The motor of this drain pump can only start unloaded, so its shaft must turn freely for at least 200° before this part picks up the impeller, with 0.06 N m in either direction. Datum is the shaft's front end, rearwards positive: the 4 mm shaft has flats 3 mm apart up to 9.4 mm, and a 3.6 mm groove, 1.4 mm wide, centred at 2 mm. The impeller's hub has a 13.8 mm pocket from 4 to 9.6 mm, in which a rubber cushion fills 80° of the ring outside 3.8 mm radius, and a blind bore, 7.3 mm wide at its mouth and 7.2 mm at its floor, from −1 to 4 mm on which it must be carried true. The space is greased, and 500,000 are needed each year.

The part is a drive tooth and a plain bearing at once, because the impeller turns on it at every start. Acetal slides well and moulds precisely, between two mould halves.

One tooth spans 50°. With the 80° cushion it leaves 360 − 50 − 80 = 230° of free turn. It is 5.1 mm high, and at its root the shear is only 16.6 N / 16.1 mm² = 1.0 MPa, which leaves a wide margin for the jolt.

A barrel, 10.2 mm long, runs on into the hub's blind bore to centre the impeller there. At 7 mm wide it would be too thin to carry it true: draft would bring it down to 6.9 mm at the bore's mouth and 6.8 mm at its end, which would leave 0.4 mm of play. So the barrel is moulded 7.24 mm wide at the rear, 7.13 mm at the bore's mouth and 7.03 mm at its end. Pressing the cam onto the shaft swells the barrel by about 0.7 × 0.08 = 0.06 mm, which leaves 0.1 mm of play all along.

The hole matches the shaft's two flats and is 0.08 mm smaller, so the cam presses on without play. A small bead inside it springs into the shaft's groove and stops the cam from working off the end.

The model, in CadQuery:

```python
"""Drive cam. z = 0 is its rear face, 9.4 mm behind the shaft's front end, and z runs forwards."""

from math import radians, tan
import cadquery as cq

DRAFT = 0.6
SLOPE = tan(radians(DRAFT))
MARGIN = 0.2  # by which a catch passes its edge
SHAFT_D, SHAFT_Z, FLATS, CAM_Z = 4, (-20, 48), 3, -10.6
NICK_D, NICK_Z, NICK_W = 3.6, 2, 1.4
HUB_BORE = 7
HUB_DEPTH = 8.6
PLUG_H = 3
CAM_R = 3.62  # allows for draft and for the swelling on the shaft, so that the barrel fits the hub's bore
CAM_L = 10.2
TOOTH = 50


def section(*points):
    """A closed outline of (radius, z) points, to revolve about z."""
    return cq.Workplane("XZ").polyline(points).close()


CAM_BEAD = CAM_Z - SHAFT_Z[0] - NICK_Z

height, crest, catch = HUB_DEPTH - PLUG_H - 0.5, NICK_D / 2 + 0.03, CAM_BEAD + NICK_W / 2 - MARGIN

body = section((0, 0), (CAM_R, 0), (CAM_R - CAM_L * SLOPE, CAM_L), (0, CAM_L)).revolve(360, (0, 0, 0), (0, 1, 0))
tooth = section(
    (CAM_R - 1, 0), (HUB_BORE - 0.3, 0), (HUB_BORE - 0.4, height), (CAM_R - 1, height)
).revolve(TOOTH, (0, 0, 0), (0, 1, 0))

bore = (
    cq.Workplane("XY", origin=(0, 0, CAM_BEAD))
    .circle(SHAFT_D / 2 - 0.04)
    .extrude(CAM_L, both=True)
    .intersect(
        cq.Workplane("XY", origin=(0, 0, CAM_BEAD)).box(SHAFT_D, FLATS - 0.08, 2 * CAM_L)
    )
)

# Bead that springs into the shaft's groove
bead = section(
    (crest + 0.3, CAM_BEAD - 1), (crest, CAM_BEAD - 0.1), (crest, catch), (crest + 0.3, catch)
).revolve(360, (0, 0, 0), (0, 1, 0))

result = body.union(tooth).cut(bore).union(bead)
```
